Two AAA cells lie side by side, head to tail, and have to be joined in series at one end of their bay. This part makes that link, with no wire. Heights are in mm from the underside of the unit.

- The bay is 23.2 wide there and open from height 2 to 12.8. The cells' axes are 12 apart, at height 7.3.
- A rib at each side wall stands 0.55 off the end wall and reaches 1.2 into the bay.
- The roof, 1.5 thick, has a slot of 3 × 0.45 in the middle, against the end wall.
- The battery door's tab, 8 wide, passes under the part's middle and reaches height 3.65.
- One cell offers its plus pip. Against the other sits a soldered coil spring, 3.8 outside and 2.9 inside.
- It carries 0.15 A on average, and cells are changed by hand.
- 10,000 a year.

A single plate across both cells is the shortest link. It is stamped from 0.3 mm DC01 steel and nickel plated, so that the spring solders to it and handling does not rust it.

At 22.6 mm wide it fills the bay with 0.3 mm to spare at each side, and both ends sit 0.9 mm behind the ribs. Two dimples, 12 mm apart on the cells' axes, are 0.8 mm high. One presses on the plus pip. The other, 2.8 mm across at its foot, centres the spring.

The door's tab would strike a plain rectangle. The lower edge therefore has a notch 8.8 mm wide that ends at height 4.05, which clears the tab by 0.4 mm at the top and at each side.

One tag in the middle, 2.7 mm wide, goes up through the roof's slot and is bent over to hold the plate. No wire is attached, so the tag needs no eye and only a 2 mm flat end.

The model, in CadQuery:

```python
"""Bridge contact, as fitted: x runs across the bay, y up from the plate's lower edge, which lies at height 2, and z from the end wall into the bay."""

import cadquery as cq

WALL = 2
THIN_WALL = 1.5
CELL_PITCH = 12
CELL_Z = 7.3
CONTACT_T = 0.3
DIMPLE_D, DIMPLE_H = 1.2, 0.8  # it reaches a cell's pip between the ribs, or centres a spring
BAY_H = 12.8
DOOR_T = 1.8
DOOR_PLAY = 0.2
CONTACT_Z, TERMINAL_Y, TERMINAL_W = DOOR_T + DOOR_PLAY, CELL_PITCH / 2, 10.6
TAG_W = 2.7
TAG_BEND = 0.3
PLAIN_TAG_L = 2
TAB_W = 8
TAB_T = 1.5
TAB_Z = WALL + 0.15
TAG_ROOT = BAY_H + THIN_WALL - CONTACT_Z  # a contact's tag is bent outward here, over the bay's wall
DIMPLE_Y = CELL_Z - CONTACT_Z
DIMPLES = [-TERMINAL_Y, TERMINAL_Y]


def contact_outline():
    """The upright part of the contact, x across the bay and y up it: its corners."""
    half, high = DIMPLES[-1] + TERMINAL_W / 2, BAY_H - CONTACT_Z
    side = [
        (TAB_W / 2 + 0.4, TAB_Z + TAB_T + 0.4 - CONTACT_Z),  # notched for the door's tab
        (TAB_W / 2 + 0.4, 0),
        (half, 0),
        (half, high),
        (TAG_W / 2, high),
        (TAG_W / 2, TAG_ROOT),
    ]
    return side + [(-x, y) for x, y in side[::-1]]


cone = cq.Solid.makeCone(DIMPLE_D / 2 + DIMPLE_H, DIMPLE_D / 2, DIMPLE_H)
dimples = cq.Workplane("XY").pushPoints([(x, DIMPLE_Y) for x in DIMPLES]).eachpoint(lambda loc: cone.moved(loc))

plate = (
    cq.Workplane("XY")
    .polyline(contact_outline())
    .close()
    .extrude(CONTACT_T)
    .edges("|Z")
    .filter(lambda e: abs(e.Center().x) > TAG_W / 2 + 0.1)
    .fillet(0.5)
    .union(dimples.translate((0, 0, CONTACT_T)))
    .cut(dimples)
)

bend = (
    cq.Workplane("XZ", origin=(0, TAG_ROOT, 0))
    .center(0, CONTACT_T / 2)
    .rect(TAG_W, CONTACT_T)
    .revolve(90, (0, -TAG_BEND - CONTACT_T / 2), (-1, -TAG_BEND - CONTACT_T / 2))
)

tag = (
    cq.Workplane("XY", origin=(0, TAG_ROOT + TAG_BEND, -TAG_BEND - PLAIN_TAG_L))
    .box(TAG_W, CONTACT_T, PLAIN_TAG_L, centered=(True, False, False))
    .faces("<Z")
    .edges("|Y")
    .fillet(0.5)
)

result = plate.union(bend).union(tag)
```
